Right beside the arc, this cover shields a belt drive on the flat side of a welding robot's forearm. Measure from the wrist axis and the forearm's milled face. The face is a long pad, rounded at both ends: about 121 mm wide at the wrist axis and 129 wide 350 mm behind it. Pulleys and belt stand up to 31.5 above it, between the wrist axis and a motor that sits 222.5 behind it on one side of the arm and 325 behind on the other. The motor's plate is 64 long and 96 wide. M4 threads lie on the middle line 406 behind the wrist axis, at 275 behind ±55, and at 80 behind ±53. Spatter hits it all day and workpieces bump it. One design should fit both sides, 200 a year.

Spatter and knocks rule out plastic, and the deep, rounded shape rules out simple bending. I sand-cast it in A356 with 4 mm walls and 3° of draft, 2° in the screws' bays, and mill the rim and the screws' seats.

It is 40 high, which leaves 4.5 over the pulleys. The outline follows the pad, 64 radius at the rear and 60 at the wrist, and the top edge is rounded 24 so that workpieces slide off.

The five screws stand in bays let into the side, open outward. Their heads bear on a foot only 4 thick, so M4 × 12 is long enough and a key gets in straight. The middle pair, 275 behind the wrist axis, falls between the two places where a motor plate can be. The cover is also symmetrical about its long middle line, so one pattern serves both sides of the arm.

CAD program (FreeCAD, mm):

```python
"""Belt cover. The wrist axis is at x = 1045, and x runs toward it from behind; z = 0 is the forearm's milled face, and z rises away from it."""

import math
import FreeCAD as App
import Part
from FreeCAD import Vector

Z = Vector(0, 0, 1)
CLEAR = {3: 3.4, 4: 4.5, 5: 5.5, 6: 6.6, 8: 9, 10: 11, 12: 13.5, 16: 17.5}  # ISO 273 medium

FORE_L = 1045
SIDE_X = 695
SIDE_R = (64, 60)
BELT_COVER_H, BELT_COVER_T, BELT_COVER_R, BELT_COVER_SEAT = 40, 4, 24, 4
BELT_COVER_SCREWS = [
    Vector(SIDE_X - 56, 0, 0),
    Vector(770, -55, 0),
    Vector(770, 55, 0),
    Vector(965, -53, 0),
    Vector(965, 53, 0),
]


def moved(spots, by):
    return [p + by for p in spots]


def drill(spots, d, depth):
    """A plain hole, upward from each spot."""
    return [Part.makeCylinder(d / 2, depth, p) for p in spots]


def counterbore(spots, d, height):
    """A flat seat for a screw's head at each spot, cleared for this height above it."""
    return [Part.makeCylinder(d / 2, height, p) for p in spots]


def oblong(z, length, rear, front):
    """The wire around two circles, one at the origin and one at x = length."""
    lean = math.asin((rear - front) / length)
    x, y = math.sin(lean), math.cos(lean)
    a, a2 = Vector(x * rear, y * rear, z), Vector(x * rear, -y * rear, z)
    b, b2 = Vector(length + x * front, y * front, z), Vector(length + x * front, -y * front, z)
    return Part.Wire([
        Part.LineSegment(b, a).toShape(),
        Part.Arc(a, Vector(-rear, 0, z), a2).toShape(),
        Part.LineSegment(a2, b2).toShape(),
        Part.Arc(b2, Vector(length + front, 0, z), b).toShape(),
    ])


def tapered_oblong(z, height, length, rear, front, taper):
    """An oblong solid that narrows upward by the taper angle."""
    inset = height * math.tan(math.radians(taper))
    bottom = oblong(z, length, rear, front)
    top = oblong(z + height, length, rear - inset, front - inset)
    return Part.makeLoft([bottom, top], True, True)


def side_body(z, height, radius, inset=0):
    """The body of a belt case, rounded along its top."""
    rear, front = (r - inset for r in SIDE_R)
    body = tapered_oblong(z, height, FORE_L - SIDE_X, rear, front, 3)
    body.translate(Vector(SIDE_X, 0, 0))
    top_edges = [e for e in body.Edges if e.CenterOfMass.z > z + height - 0.01]
    return body.makeFillet(radius, top_edges)


def screw_bays(z, width):
    """Bays in a belt cover's side, open outward."""
    bays = []
    for p in BELT_COVER_SCREWS:
        bay = tapered_oblong(z, BELT_COVER_H, 20, width / 2, width / 2, -2)
        bay.rotate(Vector(0, 0, 0), Z, math.copysign(90, p.y) if p.y else 180)
        bay.translate(p)
        bays.append(bay)
    return bays


def belt_cover_room():
    room = side_body(-2, BELT_COVER_H + 2 - BELT_COVER_T, BELT_COVER_R - BELT_COVER_T, BELT_COVER_T)
    return room.cut(screw_bays(-2, 19))


def belt_cover_skin():
    cover = side_body(-2, BELT_COVER_H + 2, BELT_COVER_R)
    return cover.cut(screw_bays(BELT_COVER_SEAT + 1.5, 11))


cover = belt_cover_skin().cut(belt_cover_room())
length, width = FORE_L - SIDE_X + 140, 150
cover = cover.cut(Part.makeBox(length, width, 6, Vector((SIDE_X + FORE_L - length) / 2, -width / 2, -6)))
cover = cover.cut(counterbore(moved(BELT_COVER_SCREWS, Z * BELT_COVER_SEAT), 9, 1.5))
cover = cover.cut(drill(BELT_COVER_SCREWS, CLEAR[4], BELT_COVER_SEAT))

result = cover
Part.show(result)
```
